A flat fork picks up sample mounts by a round neck of 10 mm in a 10.5 mm slot, and something must keep the neck from walking out when power is off. It sits under the fork, which is 22 mm wide and ends 7 mm in front of the slot's centre. Two M2 threads lie 33 mm behind that centre, 6 mm either side. Over the mount's lower flange, 23 mm across, there is 1.5 mm below the fork. The lightest mount weighs 15 g and stands loose on that flange. The push comes about 5 mm above its foot and must not tip it. It cycles with every sample, indoors. 40 a year are needed.

The mount tips at 0.15 N × 11.1 mm = 1.7 N mm, so 5 mm up the push must stay well under 0.33 N. That calls for very soft fingers, and flat ones to fit the 1.5 mm. I cut both from one piece of hard 301 strip, 0.46 mm thick, with a laser; nothing is bent.

Each finger is 0.8 mm wide and 31.6 mm long, which gives about 0.36 N/mm. Its round nose, 1.5 mm in radius, opens 0.55 mm to pass the neck, with 0.2 N. With slope and friction of about a third, both noses push with 0.14 N, or 0.7 N mm. Bending stress is near 130 MPa, low for spring strip.

The noses come to rest 19° past the neck's widest point, with 0.2 mm of interference, so they draw the neck into the slot. Tumbling smooths the cut edges that rub.

CAD program (FreeCAD, mm):

```python
"""Fork spring. Two light fingers whose noses close behind the mount's neck and keep it from walking out"""

import math
import FreeCAD as App
import Part
from FreeCAD import Vector

DOWN = Vector(0, 0, -1)


def polar(radius, angle, z=0.0):
    return (radius * math.cos(math.radians(angle)), radius * math.sin(math.radians(angle)), z)


def grid(xs, ys, zs):
    return [(x, y, z) for x in xs for y in ys for z in zs]


CLEARANCE = {2: 2.4, 2.5: 2.9, 3: 3.4, 4: 4.5, 5: 5.5}
NECK_D = 10
FORK_HALF = 11
FORK_HEEL = -37
SPRING_T, FINGER_X, FINGER_W, FINGER_ROOT, DETENT_R, DETENT_ANGLE, DETENT_PRELOAD = 0.46, 6, 0.8, -29.5, 1.5, 19, 0.2
SPRING_SCREWS = grid((-6, 6), (-33,), (0,))


x, y, _ = polar(NECK_D / 2 + DETENT_R - DETENT_PRELOAD, DETENT_ANGLE)

# Each finger's sides run up into its round nose
side = FORK_HALF - 1
outer = FINGER_X + FINGER_W
outer_y = y - math.sqrt(DETENT_R**2 - (outer - x)**2)
inner_y = y - math.sqrt(DETENT_R**2 - (FINGER_X - x)**2)

right = [
    Vector(side, FORK_HEEL, 0),
    Vector(side, FINGER_ROOT, 0),
    Vector(outer, FINGER_ROOT, 0),
    Vector(outer, outer_y, 0),
]
inside = [
    Vector(FINGER_X, inner_y, 0),
    Vector(FINGER_X, FINGER_ROOT, 0),
    Vector(-FINGER_X, FINGER_ROOT, 0),
    Vector(-FINGER_X, inner_y, 0),
]
left = [Vector(-p.x, p.y, 0) for p in reversed(right)]

edges = Part.makePolygon(right).Edges
edges.append(Part.Arc(right[-1], Vector(x, y + DETENT_R, 0), inside[0]).toShape())
edges += Part.makePolygon(inside).Edges
edges.append(Part.Arc(inside[-1], Vector(-x, y + DETENT_R, 0), left[0]).toShape())
edges += Part.makePolygon(left + [right[0]]).Edges
spring = Part.Face(Part.Wire(edges)).extrude(DOWN * SPRING_T)


def corners(shape):
    """The upright edges of the heel, up to the finger roots."""
    return [e for e in shape.Edges
            if abs(e.CenterOfMass.z + SPRING_T / 2) < 1e-4 and e.CenterOfMass.y < FINGER_ROOT + 0.1]


middle = FINGER_X + FINGER_W / 2
spring = spring.makeFillet(1, [e for e in corners(spring) if abs(e.CenterOfMass.x) > middle])
spring = spring.makeFillet(1.5, [e for e in corners(spring) if abs(e.CenterOfMass.x) < middle])

for point in SPRING_SCREWS:
    spring = spring.cut(Part.makeCylinder(CLEARANCE[2] / 2, SPRING_T, Vector(*point), DOWN))

result = spring
Part.show(result)
```
